- Keeps water out where a round cable of 6.7 mm leaves a motor's plastic wire cover; IP65, with oil mist about.
- The cover has a socket 4.5 mm long, 8.4 mm wide at its inner end and 8.5 mm at its mouth.
- A cable clamp stands 1.5 mm behind the socket's inner end and takes all pull on the cable; the bush only has to seal.
- Pushed in from outside, through the mouth, before the cable is threaded through and clamped; after that it must not creep out of the mouth.
- 100,000 a year.

Between cable and socket there is a radial gap of 0.85 to 0.9 mm. A free wall of 1.1 mm fills it with about a fifth of squeeze, enough to seal on both faces and still go in by hand. So the body is 8.7 mm outside with a 6.5 mm bore, and 4.2 mm long, which ends 0.3 mm inside the mouth.

A lip of 9.2 mm, 1.2 thick, lies behind the socket. It is wider than the hole, and once the cable fills the bore it can't close up, so the bush can't creep forward, and the clamp 0.3 mm behind it stops it from backing out. A 0.5 mm chamfer narrows the lip's rear edge to 8.2 mm, so that it enters the 8.5 mm mouth; pushed through while the bore is still empty, the lip springs out behind the socket.

NBR stands oil. The shape is plain and round, so it is pressed in a shut mould that parts at the lip.

The part in CadQuery (millimetres):

```python
"""Power lead bush. Rubber grommet, drawn free; between socket and jacket its wall is squeezed by a fifth. Its lip lies between gland and clamp."""

import cadquery as cq

LEAD_IN = 0.5
BUSH_D, BUSH_BORE, BUSH_L, BUSH_LIP_D, BUSH_LIP_T = 8.7, 6.5, 4.2, 9.2, 1.2

bush = (
    cq.Workplane("XY")
    .circle(BUSH_LIP_D / 2)
    .extrude(-BUSH_LIP_T)
    .edges("<Z")
    .chamfer(LEAD_IN)
    .union(cq.Workplane("XY").circle(BUSH_D / 2).extrude(BUSH_L))
    .faces(">Z")
    .workplane(origin=(0, 0, 0))
    .hole(BUSH_BORE)
)

result = bush
```
